A linear stage's motor hangs on this plate, which bolts to the end of the base and puts the motor in line with the screw. Heights are from the base's underside, widths from its centre line.
- Base side: M4 threads at ±17, 10 high; 3 mm dowels at ±18, 4 high, standing out 3 mm.
- Motor side: NEMA 17 face on an axis 42.5 high, with a 21.96 mm pilot 2 long and four M3 threads on a 31 mm square.
- Four M4 threads on a 47.14 mm square round the same axis, for a later adapter flange.
- A coupling must turn freely in the plate: its 20 mm sleeve enters 1 mm from the base side, and its 17 mm hub, on the motor's shaft, reaches 5 mm in from that side.
- The base's walls, 16.5 to 18 out and up to 44 high, lie flat against the plate.
- Motor and driver weigh 0.36 kg, reach 58.5 mm back and give 0.45 N m.
- The plate must not touch the mounting surface at height 0.
- 2,000 a year, indoors.

The loads are small: 0.45 N m across screws 34 mm apart is 13 N. Position matters more, so the plate is milled from 6061-T6, with the pilot bore and both dowel holes cut in one set-up.

The bore is 22 mm right through. It centres the pilot with 0.02 mm of play each side and leaves 1 mm round the coupling.

The spare hole square sets the outline. A width of 55 mm and a top at 70 mm both leave 3.9 mm from a hole's centre to the edge.

The thickness of 8 mm takes counterbores from both sides. The M3 heads sink into the base side, since the walls cover the lower two. The M4 heads sink into the motor side, below the motor, where a key reaches them with the motor in place. The lower edge starts at 0.3 mm, so the base alone stands on the machine.

CAD program (CadQuery, mm):

```python
"""Motor plate."""

import cadquery as cq

AXIS = 42.5  # the screw's axis above the floor
CLEAR = {2: 2.4, 2.5: 2.9, 3: 3.4, 4: 4.5, 5: 5.5}  # clearance holes
SINK = {2: (4.2, 2.2), 3: (6.2, 3.5), 4: (7.6, 4.3), 5: (9.5, 5.5)}  # counterbores for socket screws: across, deep
LEAD_IN = 0.3  # chamfer at the mouth of seats and bores
BREAK = 0.3  # chamfer round the milled faces
END_SCREW_X = 17
END_SCREW_Z = 10
DOWEL_X = 18
DOWEL_Z = 4
DOWEL_D = 3
DOWEL_HOLE = 4
DOWEL_SLIP = 0.01
PLATE_T, PLATE_R = 8, 2.5
PLATE_FOOT = 0.3  # the plates stay off the user's mounting face
MOTOR_PLATE_W, MOTOR_PLATE_H = 55, 70
NEMA17 = 31
PILOT_D = 22
SPARE_SQUARE = 47.14  # four spare M4 on the NEMA 23 hole square; a motor of that size needs an adapter flange and another coupling


def front(y=0):
    """A face that looks toward the base; its sketch is (x, z)."""
    return cq.Workplane("XZ", origin=(0, y, 0))


def rear(y=0):
    """A face that looks toward the motor; its sketch is (-x, z)."""
    return cq.Workplane(cq.Plane(origin=(0, y, 0), xDir=(-1, 0, 0), normal=(0, 1, 0)))


def seat(d):
    """A bore with its lead-in, as sizes for cskHole."""
    return d, d + 2 * LEAD_IN, 90


def sunk(d):
    """A clearance hole with its counterbore, as sizes for cboreHole."""
    across, deep = SINK[d]
    return CLEAR[d], across, deep


END_SCREWS = [(s * END_SCREW_X, END_SCREW_Z) for s in (-1, 1)]
DOWELS = [(s * DOWEL_X, DOWEL_Z) for s in (-1, 1)]


plate = (
    front()
    .center(0, (PLATE_FOOT + MOTOR_PLATE_H) / 2)
    .rect(MOTOR_PLATE_W, MOTOR_PLATE_H - PLATE_FOOT)
    .extrude(-PLATE_T)
    .edges("|Y")
    .fillet(PLATE_R)
    .faces("<Y or >Y")
    .edges()
    .chamfer(BREAK)
)

plate = (
    plate.copyWorkplane(rear(PLATE_T))
    .pushPoints([(0, AXIS)])
    .cskHole(*seat(PILOT_D))
    .pushPoints(END_SCREWS)
    .cboreHole(*sunk(4))
)

plate = (
    plate.copyWorkplane(front())
    .pushPoints(DOWELS)
    .cskHole(*seat(DOWEL_D + DOWEL_SLIP), depth=DOWEL_HOLE)
    .center(0, AXIS)
    .rarray(NEMA17, NEMA17, 2, 2)
    .cboreHole(*sunk(3))
    .rarray(SPARE_SQUARE, SPARE_SQUARE, 2, 2)
    .hole(4)
)

result = plate
```
